A glass syringe hangs under the valve of a cell analyser. This part connects its barrel to the valve, and users unscrew the two together. Distances run down from the flat on the valve head.
- Valve port: 1/4-28, flat-bottomed, 6.5 mm deep. The thread is 5.1 mm deep; below it the hole is 5.45 mm across. The joint must seal on the port's floor.
- Barrel: glass, outside 9 mm, bore 6.5 mm, upper end 5 mm below the flat. It is never taken out of this part.
- A rubber washer, 8 mm outside, 2 mm bore and 1 mm thick, seals the barrel's end.
- Pressure is 3 bar. A stuck plunger can pull the barrel down with the drive's full 130 N.
- Samples and diluted bleach pass through.
- 400 are needed a year.

PEEK stands up to diluted bleach and is strong enough for a fine thread, and every feature is round, so the nose is turned from bar.

Its tip reaches 5 + 6.5 = 11.5 mm above the barrel's end, to the floor of the port. The 11 mm body stops 1.5 mm short of the valve's flat, so it never holds the tip off the floor. The tip is 5 mm across and passes the 5.45 mm hole; 4 mm of 1/4-28 thread follows it.

The thread mustn't hold the tip off either. The port's thread ends 6.5 - 5.1 = 1.4 mm above the floor, so the nose's thread starts 2 mm behind the tip, which leaves 0.6 mm. A start at 1.5 mm would leave 0.1 mm; ordinary tolerances use that up, and the joint then leaks. The 4 mm of thread, over four turns, still hold.

Below, a socket 9.1 mm wide and 5 mm deep takes the barrel with 0.05 mm all round for adhesive. The glass stands on a narrow ledge round a recess 0.8 mm deep. This squeezes the 1 mm washer by 20%, however hard the barrel is pushed in.

With 130 N on the barrel, the bond carries 130 / (π x 9 x 5) = 0.9 MPa. The 5 mm neck with its 1.2 mm passage carries 130 / 18.5 = 7 MPa, far below PEEK's strength.

The part in FreeCAD (millimetres):

```python
"""Syringe nose. The origin is at the barrel's upper end, 5 mm below the valve's flat, and z points down.

STATOR_FLAT and BARREL_Y are measured from the valve's axis.
"""

import FreeCAD as App
import Part
from FreeCAD import Vector

PORT_D = 6.35
PORT_DEPTH = 6.5
STATOR_FLAT = 15
BARREL_D = 9
BARREL_Y = -20
NOSE_D = 11
NOSE_SOCKET = 5
BARREL_SEAL = 0.8


def rod(d, z0, z1):
    return Part.makeCylinder(d / 2, z1 - z0, Vector(0, 0, z0))


NOSE_TIP = BARREL_Y + STATOR_FLAT - PORT_DEPTH
NOSE_CORE, NOSE_THREAD, NOSE_SHOULDER = 5, (NOSE_TIP + 2, NOSE_TIP + 6), NOSE_TIP + 8  # the port's thread ends 1.4 above its floor, so the tip seats first

nose = rod(NOSE_CORE, NOSE_TIP, 0)
nose = nose.fuse(rod(PORT_D, *NOSE_THREAD))  # 1/4-28 fitting
nose = nose.fuse(rod(NOSE_D, NOSE_SHOULDER, NOSE_SOCKET)).removeSplitter()
nose = nose.cut(rod(BARREL_D + 0.1, 0, NOSE_SOCKET))
nose = nose.cut(rod(8.2, -BARREL_SEAL, 0))  # for the washer that keeps the liquid from the glue
nose = nose.cut(rod(1.2, NOSE_TIP - 1, NOSE_SOCKET + 1))

result = nose.removeSplitter()
Part.show(result)
```
